- A fixed axle for one plastic gear in a small gearbox. Datum: mouth of the hole in the housing, z = 0.
- Housing: acetal, blind hole 2.05 mm across and 4.55 mm deep.
- Gear: acetal, bore 2.1 mm, from z = 0.15 to 12.15 mm, turning at 270 rpm with grease.
- Cover: socket 2.1 mm across, from z = 12.8 to 14.6 mm. It is fitted after the gear and must find the tip by hand.
- In a stall the gear pushes sideways with 78 N at z = 3.7 mm and 32 N at z = 10.2 mm.
- The axle must not turn or creep out.
- 600,000 a year.

The gear's bore leaves room for a 2 mm pin, so the material has to supply the strength. Taken as a beam between housing and cover, the larger force alone bends it with 78 × 3.7 × 10 / 13.7 = 210 N mm. A 2 mm round has a section modulus of 0.785 mm³, which makes 270 MPa. Soft steel would be near yield once the second force is added. Hardened bearing steel is far from it, and its ground surface is kind to the acetal bore.

The pin is 19 mm long. It fills the hole's depth and enters the cover's socket, with 0.15 mm left above its tip.

The lowest 4.3 mm is a knurled foot, 2.1 mm in mean diameter, which bites into the 2.05 mm hole and stops both turning and creeping. It ends just below the mouth, so the gear never touches the knurl. Both ends have 0.2 mm chamfers, to start the press and to find the socket. The blank is formed from wire, knurled, hardened and ground.

The model, in CadQuery:

```python
"""Long gear pin, from the end of its knurled foot at z = 0, which lies 4.55 mm below the mouth of the housing's hole."""

import cadquery as cq

PIN_D = 2
PIN_EDGE = 0.2
LONG_PIN = (19, 4.3)
KNURL_D = 2.1


def knurled_pin(length, knurl):
    foot, r = KNURL_D / 2, PIN_D / 2
    return (
        cq.Workplane("XZ")
        .polyline([(0, 0), (foot - PIN_EDGE, 0), (foot, PIN_EDGE), (foot, knurl), (r, knurl), (r, length - PIN_EDGE), (r - PIN_EDGE, length), (0, length)])
        .close()
        .revolve(360, (0, 0), (0, 1))
    )


result = knurled_pin(*LONG_PIN)
```
